Hoses and fittings on a small turning seasoning head need a cover against splashes. This part is its round wall. Heights are in mm above the fixed deck under the head.

- Turntable: 130.8 across, from 7 to 13. Three M3 threads in its rim at height 10, at 90°, 180° and 270° from the nozzles' direction.
- A nozzle block 26 wide, from 13 to 61, sticks out through the wall. The cover must lift off over it with the block in place.
- Hoses rise to 146.
- A flat round lid, 130.8 across and 1.5 thick, closes the top and is welded in.
- The head turns 90° and must not rub on the deck.
- Hosed daily, beside a hot pot. One a machine, 200 machines a year.

A short tube of odd diameter, at this volume, is best rolled from a laser-cut strip. I use 1.5 mm 304 stainless, which stands the hosing and welds to the lid. Rolled to 134 mm outside, it leaves 0.1 mm all round the turntable, so the table's rim also keeps it round.

The wall runs from 2 mm above the deck, which lets it turn freely, up to 165. With the lid in, 17.5 mm stays free above the hoses.

A slot 27.5 mm wide, open at the bottom and 61.5 mm above the deck at its top, lets the cover drop over the nozzle block with 0.75 mm each side. I put the butt weld directly above this slot. The seam is then only 103.5 mm long instead of 163. Three 3.4 mm holes at height 10 take the M3 screws.

The model, in CadQuery:

```python
"""Turret cap."""

import cadquery as cq

SHEET = 1.5
CLEAR = {3: 3.4, 4: 4.5, 5: 5.5, 6: 6.6, 8: 9, 10: 11, 12: 13.5}  # clearance holes


def rolled_ring(radius, t, length):
    return cq.Workplane("XY").circle(radius + t).circle(radius).extrude(length)


CAP_R, CAP_Z, CAP_TOP, CAP_SCREW_ANGLES = 67, 2, 165, (90, 180, 270)
TABLE_Z = 7
TABLE_T = 6
BLOCK_W = 26
BLOCK_H = 48
CAP_SLOT = (BLOCK_W + 1.5, TABLE_Z + TABLE_T + BLOCK_H + 0.5)

cap = rolled_ring(CAP_R - SHEET, SHEET, CAP_TOP - CAP_Z).translate((0, 0, CAP_Z))
cap = cap.cut(cq.Workplane("XY").box(2 * CAP_R, *CAP_SLOT, centered=(False, True, False)))

screw = (
    cq.Workplane("YZ", origin=(0, 0, TABLE_Z + TABLE_T / 2))
    .circle(CLEAR[3] / 2)
    .extrude(CAP_R + SHEET)
)
for a in CAP_SCREW_ANGLES:
    cap = cap.cut(screw.rotate((0, 0, 0), (0, 0, 1), a))

result = cap
```
